Each phase of a 12 kV circuit (75 kV impulse) must pass through an earthed 2 mm steel partition on a tinned aluminium bar of 30 x 5 mm, held and insulated in a 90 mm hole with three 9 mm holes round it on a 116 mm circle. The bar lies flat, its 30 mm level, and one of the three holes is straight above its middle. Measured from the partition's transformer-side face, the connecting bars overlap this bar from 142 mm outward on the switch side and from 158 mm on the transformer side, and bare live metal must keep 120 mm of air to anything earthed. At one phase an earthing contact 202 mm out on the switch side pushes with about 50 N, the air is unheated at -45 to +40 °C, and 450 are needed a year.

I cast epoxy straight round the bar, under vacuum, since a trapped bubble would discharge at this voltage. The resin grips and seals the bar without a separate clamp, and 450 a year justify a mould.

The body is 56 mm thick, which leaves 13 mm of resin over the bar's edges. On the switch side it reaches 132 mm from the seat, which leaves 125 to the bolts' heads. On the other side it reaches 148 mm, because the M8 bolts end 23 mm above the seat; there too 125 remain. Both ends stop 10 mm short of the connecting bars.

Five sheds on each side lengthen the surface path by about 5 x 20 = 100 mm. Their 84 mm rims pass the 90 mm hole, so the bushing goes in from the transformer side.

The flange, 140 x 14 mm, covers the hole by 25 mm all round and takes the contact's push, 50 x 0.202 = 10 N m. The impulse voltage is still to be tested.

The model, in CadQuery:

```python
"""Wall bushing."""

from math import cos, radians, sin, tan
import cadquery as cq

BAR_W = 30
BAR_T = 5
EDGE_R = 1.2
SHED_R = 2.5
SHED_SLOPE = 15
RESIN_EDGE = 3
WALL_BUSH_ENDS = (-132, 148)
WALL_BUSH_FLANGE = (140, 14)
WALL_BUSH_BOLTS = 116
WALL_BUSH_ROWS, WALL_BUSH_SHEDS = (-112, 40), (56, 84, 22, 5)
CLEAR = {4: 4.5, 5: 5.5, 6: 6.6, 8: 9, 10: 11, 12: 13.5, 16: 17.5}


def sheds(outline, first, core, rim, pitch, count):
    """Outline of a row of tapered sheds with round rims, upward."""
    slope = radians(SHED_SLOPE)
    apex = rim / 2 - SHED_R + SHED_R / sin(slope)
    half = (apex - core / 2) * tan(slope)
    r, dz = rim / 2 - SHED_R + SHED_R * sin(slope), SHED_R * cos(slope)
    for z in range(first, first + count * pitch, pitch):
        outline = (
            outline.lineTo(core / 2, z - half)
            .lineTo(r, z - dz)
            .threePointArc((rim / 2, z), (r, z + dz))
            .lineTo(core / 2, z + half)
        )
    return outline


def make_wall_bushing():
    """Cast round its bar; the flange sits on z = 0, the partition's transformer-side face. +Z points to the transformer, and +Y is up."""
    (low, high), (flange, thick), core = WALL_BUSH_ENDS, WALL_BUSH_FLANGE, WALL_BUSH_SHEDS[0] / 2
    below, above = WALL_BUSH_ROWS

    outline = cq.Workplane("XZ").moveTo(0, low).lineTo(core, low)
    outline = sheds(outline, below, *WALL_BUSH_SHEDS)
    outline = outline.lineTo(core, 0).lineTo(flange / 2, 0).lineTo(flange / 2, thick).lineTo(core, thick)
    outline = sheds(outline, above, *WALL_BUSH_SHEDS)
    body = (
        outline.lineTo(core, high)
        .lineTo(0, high)
        .close()
        .revolve(360, (0, 0, 0), (0, 1, 0))
        .faces("<Z or >Z")
        .edges()
        .fillet(RESIN_EDGE)
    )

    bar = (
        cq.Workplane("XY", origin=(0, 0, low))
        .rect(BAR_W, BAR_T)
        .extrude(high - low)
        .edges("|Z")
        .fillet(EDGE_R)
    )
    bolts = (
        cq.Workplane("XY")
        .polarArray(WALL_BUSH_BOLTS / 2, 90, 360, 3)
        .circle(CLEAR[8] / 2)
        .extrude(thick)
    )
    return body.cut(bar).cut(bolts)


result = make_wall_bushing()
```
